The steel casing of a turbomolecular pump needs a foot that joins its barrel to the base, tight against vacuum.

Datum: the base's joint face and the pump axis. Angles run anticlockwise from east, seen from above.
- Barrel: 304L, 298 mm outside, 285 mm inside, lower end 14 mm above the datum. It becomes one piece with the foot.
- Base: 320 mm across. Its spigot, 284.8 mm across, rises 13 mm and carries an O-ring from 4 to 8 mm up, which stands out to 286.4 mm before fitting. It needs a 285 mm bore round it.
- Twelve M6 threads at radius 154.5 mm, at 12° and 19° and every 60° from each. The screw heads are 10 mm across.
- Six 8 mm dowels at radius 151.5 mm, from 45° every 60°, standing 8 mm proud.
- Worst load: the rotor seizes from 30,000 rpm in 5 ms, giving 19 kNm about the axis. The joint must hold.
- Mildly corrosive gas inside.
- 400 pumps a year, one each.

- **Material:** 304L, like the barrel, because it welds well and resists the gas. The ring is turned, welded from inside, and only then faced, bored and drilled, so weld distortion does not reach the seal.
- **Weld seat:** a recess 298.05 mm across and 2 mm deep centres the barrel. A bevel at the bore makes room for the weld.
- **Seal:** the 285 mm bore squeezes the O-ring. Its mouth opens to 287 mm, wider than the free O-ring, so the edge cannot cut it.
- **Seizure:** the twelve screws shear at about 18 kNm, less than the 19 needed; the dowels add about 14 if both share the load, which is to be tested. At 18 kNm each screw presses with 18,000 / (12 × 0.1545) = 9.7 kN. Over the 16 mm thickness that is 9,700 / (6 × 16) = 101 MPa.
- **Dowel holes:** 8.3 mm wide and 9 mm deep. Their 0.15 mm of play exceeds the spigot's 0.1 mm, so the spigot does the centring.
- **Rim:** 320 mm across, which just gives the screw heads a flat seat beside the barrel.

CAD program (build123d, mm):

```python
"""Foot flange."""

from math import cos, dist, radians, sin, tan
from build123d import *

EDGE = 0.5  # chamfer on turned edges
SLIP = 0.025  # radial play of bonded seats
REGISTER = 0.01  # radial play of the registers between sensors and touchdown bearings
SHRINK = 0.03  # radial interference of the rings on the shaft; seats and bores are ground
CLEAR = {3: 3.4, 4: 4.5, 6: 6.6, 10: 10.5}  # clearance holes


def polar(r, angle):
    return r * cos(radians(angle)), r * sin(radians(angle))


def circle_of(r, count, start=0):
    return [polar(r, start + 360 * k / count) for k in range(count)]


TOP_Z, FLANGE_R, FLANGE_T, INLET_R = 411.5, 167.5, 16, 130.5
BARREL_R, NECK_Z, BORE_R, WELD_SEAT, WELD_VEE = 149, 372, 142.5, 2, 3
NECK_R, NECK_BORE_R, SHOULDER_Z = 143, 138.5, 370
JOINT_Z, FOOT_T = 155, 16  # the foot seats on the base; its screws are A4-80, at 9 Nm
CASING_SCREWS = circle_of(154.5, 6, 12) + circle_of(154.5, 6, 19)
DOWELS = circle_of(151.5, 6, 45)
DOWEL_HOLE = (8.3, 9)
FLANGE_Z = TOP_Z - FLANGE_T
BARREL_Z, STACK_TOP_Z = JOINT_Z + FOOT_T - WELD_SEAT, FLANGE_Z + WELD_SEAT
ROTOR_Z = 248
DISC_Z = 258
DISC_R = 109
SKIRT_R = 108
BELL_Z = 305.5
CROWN_R = 46
HUB_Z = 322
PILOT_R = 14
PILOT_SEAT = 8
SLEEVE_Z, SLEEVE_R, SLEEVE_T = 173, 106.5, 2  # glass fibre grows more than the rotor, so it sits inside the skirt and speed presses it home
LOW_ROW, MID_ROW, SECOND_ROW, FIRST_ROW = (6, 81.5, 32), (6, 81.5, 40), (8.5, 62.5, 40), (8.5, 60, 40)
STATOR_Z = [266.5, 282.5, 298.5, 314.5, 333.5, 358]
STATOR_ROWS = [LOW_ROW, LOW_ROW, MID_ROW, MID_ROW, SECOND_ROW, FIRST_ROW]
SHROUD_R, RIM_R, STACK_R, STEP, RIM_PLAY = 131, 138, 142, 2, 0.05
SPACER_Z = [z + row[0] for z, row in zip(STATOR_Z, STATOR_ROWS)]
STACK_RING, STACK_GAP, STACK_REBATE = (266, 4), 0.5, 2.7  # an O-ring presses the stack down with about 4 kN and takes up its growth
SPACER_H = [top - z for z, top in zip(SPACER_Z, STATOR_Z[1:] + [STACK_TOP_Z - STACK_GAP])]
DRAG_Z, DRAG_H, DRAG_GAP = 163, 99, 1.1  # at full speed the sleeve grows 0.6 and leaves a gap of 0.5
DRAG_R = SLEEVE_R + DRAG_GAP
BASE_Z, BASE_R = 93, 160
SPIGOT_Z, SPIGOT_R, SPIGOT_BORE_R = 168, BORE_R - 0.1, 133
GLAND_Z = 159
GLAND_W = 4
GLAND_R = BORE_R - 2.3
CHANNEL_Z = 147
BOSS_Z = 158
BOSS_R = 65
LIP_R = 21
RELIEF_Z, RELIEF_R, WELL_Z, WELL_R = 104, 125, 109.3, 66
COVER_Z = 88
COVER_T = 8
COVER_R = 150
EXHAUST_END = 181
EXHAUST_FLAT = 157.5
KF_R, KF_RIM, KF_RECESS_R, KF_RECESS, KF_TAPER, KF_TUBE_R, KF_BORE_R = 27.5, 3, 20.6, 2.5, 15, 22, 19
STUB_L = EXHAUST_END - EXHAUST_FLAT
STUB_PLATE = 54
STUB_T = 5
COLUMN_R, COLUMN_BORE_R, COLUMN_FOOT_R, COLUMN_FOOT_Z, ROOM_Z, BELL_GAP = 65, 49, 78, 180, 162, 2.5
UPPER_BEARING, UPPER_BEARING_Z = (60, 85, 13), 304
LOWER_BEARING, LOWER_BEARING_Z = (25, 47, 12), 130
CAP_Z, CAP_TOP_Z, CAP_SEAT_R, CAP_LIP_R, CAP_ROOM = 300, HUB_Z - BELL_GAP, 52, 39.5, 0.7  # room for the scatter in height of the laminated cores
CAP_LIP_Z = UPPER_BEARING_Z + UPPER_BEARING[2] + CAP_ROOM
RETAINER_H, SENSOR_H, SHORT_RING, LONG_RING, UPPER_H, MOTOR_H, LOWER_H = 8, 8, 6, 18.5, 22, 32, 14
RETAINER_Z = UPPER_BEARING_Z - RETAINER_H
UPPER_Z = RETAINER_Z - SENSOR_H - SHORT_RING - UPPER_H
MOTOR_Z = UPPER_Z - LONG_RING - MOTOR_H
LOWER_Z = MOTOR_Z - LONG_RING - LOWER_H
RING_R = COLUMN_BORE_R - SLIP
RING_BORE_R = 46
TOUCH, TOUCH_AXIAL, THRUST_GAP = 0.15, 0.2, 0.5  # play in the touchdown bearings; magnetic gap
JOURNAL_R, SHAFT_R, MAGNET_R, TARGET_H, OVERHANG = UPPER_BEARING[0] / 2 - TOUCH, 23, 25.5, 14, 1
SHAFT_SLEEVE_H = LONG_RING - OVERHANG
HEAD_Z = UPPER_Z + UPPER_H + OVERHANG + TARGET_H
SHAFT_Z = 109
COLLAR_R = 15
SEAT_R = 9
NUT_D = 16
THRUST_Z, THRUST_T, THRUST_R = 118.5, 5, 41
PAIR_TOP_Z = LOWER_BEARING_Z + 2 * LOWER_BEARING[2]
YOKE_GAP = 0.3  # the yokes stand clear of the base, so their screws clamp the lower bearings against its lip
YOKE_R, YOKE_BORE_R, YOKE_NECK_R, YOKE_TOP_Z, YOKE_Z, YOKE_FLANGE_R, YOKE_FLANGE_T = 45, 20, 28, 144, 104, 55, 5
LOWER_POLE_Z, UPPER_POLE_Z = THRUST_Z - THRUST_GAP, THRUST_Z + THRUST_T + THRUST_GAP
CARRIER_R = 30
CARRIER_T = 4
CARRIER_BOSS = 3


def lowered(z, *points):
    return [(p[0], p[1] - z, *p[2:]) for p in points]


def ring(bore, outside, height):
    return [(bore, 0), (outside, 0), (outside, height), (bore, height)]


def spacer_section(row):
    """The skirt goes round the stator's rim and centres on the step of the ring below."""
    height, skirt = SPACER_H[row], STATOR_ROWS[row][0] + STEP
    return [(SHROUD_R, 0), (RIM_R + RIM_PLAY, 0), (RIM_R + RIM_PLAY, -skirt), (STACK_R, -skirt), (STACK_R, height - STEP - EDGE),
            (RIM_R, height - STEP - EDGE), (RIM_R, height), (SHROUD_R, height)]


def top_spacer_section():
    """It steps in under the casing's neck, and has a rebate for the O-ring."""
    height, rebate = SPACER_H[-1], STACK_RING[0] / 2
    return spacer_section(-1)[:4] + [(STACK_R, 0), (RIM_R, SHOULDER_Z - STACK_GAP - SPACER_Z[-1]), (RIM_R, height - STACK_REBATE), (rebate, height - STACK_REBATE), (rebate, height), (SHROUD_R, height)]


KF_BACK = STUB_L - KF_RIM - (KF_R - KF_TUBE_R) * tan(radians(KF_TAPER))
SECTION = {
    "inlet_flange": [(INLET_R, WELD_SEAT), (NECK_R + SLIP, WELD_SEAT), (NECK_R + SLIP, 0), (FLANGE_R, 0, 1), (FLANGE_R, FLANGE_T, 1), (INLET_R, FLANGE_T)],
    "barrel": lowered(BARREL_Z, (BORE_R, BARREL_Z, 1.5 * WELD_VEE), (BARREL_R, BARREL_Z), (BARREL_R, NECK_Z), (NECK_R, NECK_Z + 2), (NECK_R, STACK_TOP_Z),
                      (NECK_BORE_R, STACK_TOP_Z, WELD_VEE), (NECK_BORE_R, SHOULDER_Z, 0), (BORE_R, SHOULDER_Z)),
    "foot_flange": [(BORE_R + 1, 0), (BASE_R, 0), (BASE_R, FOOT_T), (BARREL_R + SLIP, FOOT_T, 0.3), (BARREL_R + SLIP, FOOT_T - WELD_SEAT),
                    (BORE_R, FOOT_T - WELD_SEAT, WELD_VEE / 2), (BORE_R, 2.5)],
    "drag_sleeve": ring(SLEEVE_R - SLEEVE_T, SLEEVE_R, DISC_Z - SLEEVE_Z),
    "drag_stator": lowered(DRAG_Z, (DRAG_R, DRAG_Z, 0), (SPIGOT_BORE_R - 2 * SLIP, DRAG_Z), (SPIGOT_BORE_R - 2 * SLIP, SPIGOT_Z), (STACK_R, SPIGOT_Z),
                           (STACK_R, STATOR_Z[0] - STEP - EDGE), (RIM_R, STATOR_Z[0] - STEP - EDGE), (RIM_R, STATOR_Z[0]), (SHROUD_R, STATOR_Z[0]),
                           (SHROUD_R - 8, DRAG_Z + DRAG_H), (DISC_R + DRAG_GAP, DRAG_Z + DRAG_H, 0), (SKIRT_R + DRAG_GAP, ROTOR_Z - 2), (DRAG_R, ROTOR_Z - 4)),
    "base": lowered(BASE_Z, (COVER_R + EDGE, BASE_Z), (BASE_R, BASE_Z), (BASE_R, JOINT_Z), (SPIGOT_R, JOINT_Z), (SPIGOT_R, GLAND_Z, 0), (GLAND_R, GLAND_Z),
                    (GLAND_R, GLAND_Z + GLAND_W), (SPIGOT_R, GLAND_Z + GLAND_W, 0), (SPIGOT_R, SPIGOT_Z), (SPIGOT_BORE_R, SPIGOT_Z), (SPIGOT_BORE_R, BOSS_Z),
                    (LIP_R, BOSS_Z), (LIP_R, PAIR_TOP_Z), (YOKE_NECK_R + EDGE, PAIR_TOP_Z), (YOKE_NECK_R + EDGE, YOKE_TOP_Z + YOKE_GAP), (YOKE_R, YOKE_TOP_Z + YOKE_GAP),
                    (YOKE_R, WELL_Z), (WELL_R, WELL_Z), (WELL_R, RELIEF_Z), (RELIEF_R, RELIEF_Z), (RELIEF_R, COVER_Z + COVER_T), (COVER_R + EDGE, COVER_Z + COVER_T)),
    "column": lowered(CHANNEL_Z, (BOSS_R + REGISTER, CHANNEL_Z), (COLUMN_FOOT_R, CHANNEL_Z), (COLUMN_FOOT_R, COLUMN_FOOT_Z), (COLUMN_R, COLUMN_FOOT_Z), (COLUMN_R, CAP_Z),
                      (CAP_SEAT_R - REGISTER, CAP_Z), (CAP_SEAT_R - REGISTER, CAP_Z + 3), (COLUMN_BORE_R, CAP_Z + 3), (COLUMN_BORE_R, LOWER_Z), (RING_BORE_R, LOWER_Z),
                      (RING_BORE_R, LOWER_Z - SHORT_RING), (COLUMN_BORE_R, LOWER_Z - SHORT_RING), (COLUMN_BORE_R, ROOM_Z), (BOSS_R + REGISTER, ROOM_Z)),
    "bearing_cap": lowered(CAP_Z, (CAP_SEAT_R, CAP_Z), (COLUMN_R, CAP_Z), (COLUMN_R, BELL_Z - 2), (CROWN_R - 1, CAP_TOP_Z), (CAP_LIP_R, CAP_TOP_Z), (CAP_LIP_R, CAP_LIP_Z),
                           (UPPER_BEARING[1] / 2, CAP_LIP_Z), (UPPER_BEARING[1] / 2, UPPER_BEARING_Z + CAP_ROOM), (CAP_SEAT_R, UPPER_BEARING_Z + CAP_ROOM)),
    "shaft": lowered(SHAFT_Z, (0, SHAFT_Z), (NUT_D / 2, SHAFT_Z, 1), (NUT_D / 2, THRUST_Z + 3), (SEAT_R - 0.01, THRUST_Z + 3, 0.3), (SEAT_R - 0.01, LOWER_BEARING_Z - TOUCH_AXIAL),
                     (LOWER_BEARING[0] / 2 - TOUCH, LOWER_BEARING_Z - TOUCH_AXIAL), (LOWER_BEARING[0] / 2 - TOUCH, PAIR_TOP_Z + TOUCH_AXIAL),
                     (COLLAR_R, PAIR_TOP_Z + TOUCH_AXIAL), (COLLAR_R, ROOM_Z - 1), (SHAFT_R, ROOM_Z - 1, 1), (SHAFT_R, HEAD_Z), (JOURNAL_R, HEAD_Z), (JOURNAL_R, HUB_Z),
                     (PILOT_R, HUB_Z), (PILOT_R, HUB_Z - PILOT_SEAT), (0, HUB_Z - PILOT_SEAT)),
    "target_ring": ring(SHAFT_R - SHRINK, JOURNAL_R, TARGET_H),
    "shaft_sleeve": ring(SHAFT_R - SHRINK, JOURNAL_R, SHAFT_SLEEVE_H),
    "magnet_jacket": ring(MAGNET_R - SHRINK, JOURNAL_R, MOTOR_H),
    "thrust_disc": lowered(THRUST_Z, (SEAT_R, THRUST_Z), (THRUST_R, THRUST_Z), (THRUST_R, THRUST_Z + THRUST_T), (COLLAR_R, THRUST_Z + THRUST_T),
                           (COLLAR_R, LOWER_BEARING_Z - TOUCH_AXIAL), (SEAT_R, LOWER_BEARING_Z - TOUCH_AXIAL)),
    "target_nut": ring(NUT_D / 2, COLLAR_R, THRUST_Z - SHAFT_Z),
    "upper_yoke": lowered(UPPER_POLE_Z, (YOKE_BORE_R, UPPER_POLE_Z), (YOKE_R - REGISTER, UPPER_POLE_Z), (YOKE_R - REGISTER, YOKE_TOP_Z), (YOKE_NECK_R, YOKE_TOP_Z),
                          (YOKE_NECK_R, PAIR_TOP_Z - EDGE), (LOWER_BEARING[1] / 2, PAIR_TOP_Z - EDGE), (LOWER_BEARING[1] / 2, LOWER_BEARING_Z), (YOKE_BORE_R, LOWER_BEARING_Z)),
    "lower_yoke": [(YOKE_BORE_R, 0), (YOKE_FLANGE_R, 0), (YOKE_FLANGE_R, YOKE_FLANGE_T), (YOKE_R - 2 * SLIP, YOKE_FLANGE_T), (YOKE_R - 2 * SLIP, LOWER_POLE_Z - YOKE_Z),
                   (YOKE_BORE_R, LOWER_POLE_Z - YOKE_Z)],
    "yoke_spacer": ring(THRUST_R + 1, YOKE_R - 2 * SLIP, UPPER_POLE_Z - LOWER_POLE_Z),
    "sensor_carrier": [(0, 0), (CARRIER_R, 0), (CARRIER_R, CARRIER_T), (YOKE_BORE_R - SLIP, CARRIER_T), (YOKE_BORE_R - SLIP, CARRIER_T + CARRIER_BOSS), (0, CARRIER_T + CARRIER_BOSS)],
    "bearing_retainer": ring(CAP_LIP_R, RING_R, RETAINER_H),
    "short_ring": ring(RING_BORE_R, RING_R, SHORT_RING),
    "long_ring": ring(RING_BORE_R, RING_R, LONG_RING),
    "exhaust_stub": [(KF_BORE_R, 0), (STUB_PLATE * 0.7, 0, 0), (STUB_PLATE * 0.7, STUB_T, 0), (KF_TUBE_R, STUB_T), (KF_TUBE_R, KF_BACK), (KF_R, STUB_L - KF_RIM),
                     (KF_R, STUB_L, 0.2), (KF_RECESS_R, STUB_L, 0.2), (KF_RECESS_R, STUB_L - KF_RECESS), (KF_BORE_R, STUB_L - KF_RECESS)],
    "low_spacer": spacer_section(0), "vented_spacer": spacer_section(3), "high_spacer": spacer_section(4), "top_spacer": top_spacer_section(),
}


def chamfered(section):
    """The section's points, with its square outer corners broken."""
    points = []
    for a, b, c in zip(section[-1:] + section[:-1], section, section[1:] + section[:1]):
        back, on = [[(p[k] - b[k]) / dist(p[:2], b[:2]) for k in (0, 1)] for p in (a, c)]
        square = b[0] > 0 and on[0] * back[1] - on[1] * back[0] > 0.999
        size = b[2] if len(b) > 2 else EDGE * square
        points += [(b[0] + size * way[0], b[1] + size * way[1]) for way in (back, on)] if size else [b[:2]]
    return points


def turned(section):
    with BuildPart() as piece:
        with BuildSketch(Plane.XZ):
            Polygon(*chamfered(section), align=None)
        revolve(axis=Axis.Z)
    return piece.part


def from_below(places, z):
    return Locations(*[Location((x, y, z), (180, 0, 0)) for x, y in places])


with BuildPart() as flange:
    add(turned(SECTION["foot_flange"]))
    with Locations(*CASING_SCREWS):
        Hole(CLEAR[6] / 2)
    with from_below(DOWELS, 0):
        Hole(DOWEL_HOLE[0] / 2, DOWEL_HOLE[1])

result = flange.part
```
